The front of our ward robot is a hollow column that hides a steel spine and the head's cables. I need its front face, 200 a year.

Datum: middle of the collar's top front edge, on which the face stands. The collar's front is straight for 151 to each side and then rounds off. The face ends 585 up, about 2 below the head's rounded front edge; behind it the rest of the column, which has the same outline, enters a slot in the head, 146 wide. The spine is 60 wide and its front lies 6 behind the back of the face. Two side strips, 26 deep, will follow the face's edges and be joined to it and to the collar; they have to be rolled, so avoid tight or changing curves.

Keep the column slim at tray height, because nurses load from the sides. The front should carry a plain upright oval line as the robot's mark. People may push it with 70 N, and it is wiped daily.

The face is a flat plate with a curved outline, so it is laser cut from 2 mm 5052-H32, which welds well to strips and collar.

The foot is 301 wide and just fits the straight part of the collar's front. From there the edges sweep in to a waist of 100 at 392 up, which still covers the 60 mm spine with room for both strips. They open again to 144 at the top, 1 mm clear of the head's slot on each side. Each edge is one arc of 860 radius with a 25 mm blend at the foot, so a side strip needs only two rolling radii.

The oval, 374 x 60, is a groove 3 wide and 1 deep, cut on a router in two halves with gaps at top and bottom. A cloth reaches its floor, and the face stays closed, with 1 mm of metal left under the groove.

The model, in build123d:

```python
"""Column face. The oval is a shallow groove that can be wiped, and the face stays closed.

The origin is the middle of the collar's top front edge; y is up, and z runs backward from the front.
COLLAR_TOP, COLUMN_TOP, WAIST_Z and OVAL_Z are heights above the floor.
"""

import math
from build123d import *

SIDES = (-1, 1)
SHEET = 2
COLLAR_TOP = 453
COLUMN_TOP = 1038
WAIST_HALF = 50
WAIST_Z = 845
FLARE_RADIUS = 860
FOOT_RADIUS = 25
OVAL_Z, OVAL_LENGTH, OVAL_WIDTH, OVAL_GROOVE, OVAL_BRIDGE = 737, 374, 60, (3, 1), 6
FOOT_ANGLE, BLEND_ANGLE, TOP_ANGLE = (math.degrees(math.asin(rise / radius)) for rise, radius in (
    (-FOOT_RADIUS, FOOT_RADIUS + SHEET), (COLLAR_TOP + FOOT_RADIUS - WAIST_Z, FLARE_RADIUS - FOOT_RADIUS), (COLUMN_TOP - WAIST_Z, FLARE_RADIUS + SHEET)))
BLEND_Y = WAIST_HALF + FLARE_RADIUS - (FLARE_RADIUS - FOOT_RADIUS) * math.cos(math.radians(BLEND_ANGLE))


def column_outline():
    """The column from the front, above the collar."""
    blend, flare = Vector(BLEND_Y, FOOT_RADIUS), Vector(WAIST_HALF + FLARE_RADIUS, WAIST_Z - COLLAR_TOP)
    toe, knee = (blend - Vector(FOOT_RADIUS, 0).rotate(Axis.Z, -angle) for angle in (FOOT_ANGLE, BLEND_ANGLE))
    top = Vector(flare.X - math.sqrt(FLARE_RADIUS**2 - (COLUMN_TOP - WAIST_Z) ** 2), COLUMN_TOP - COLLAR_TOP)
    with BuildSketch() as outline:
        with BuildLine():
            Polyline(top, (0, top.Y), (0, 0), (toe.X, 0), toe)
            RadiusArc(toe, knee, FOOT_RADIUS)
            RadiusArc(knee, top, FLARE_RADIUS)
        make_face()
        mirror(about=Plane.YZ)
    return outline.sketch


def oval_line(side):
    """The middle of one half of the oval groove."""
    radius, straight, end = (OVAL_WIDTH - OVAL_GROOVE[0]) / 2, (OVAL_LENGTH - OVAL_WIDTH) / 2, (OVAL_BRIDGE + OVAL_GROOVE[0]) / 2
    middle, tip = OVAL_Z - COLLAR_TOP, straight + math.sqrt(radius**2 - end**2)
    with BuildLine() as line:
        Line(*[(side * radius, middle + way * straight) for way in SIDES])
        for way in SIDES:
            TangentArc((side * radius, middle + way * straight), (side * end, middle + way * tip), tangent=(0, way))
    return line.wire()


with BuildPart() as face:
    extrude(column_outline(), SHEET)
    with BuildSketch():
        for side in SIDES:
            SlotArc(oval_line(side), OVAL_GROOVE[0])
    extrude(amount=OVAL_GROOVE[1], mode=Mode.SUBTRACT)

result = face.part
```
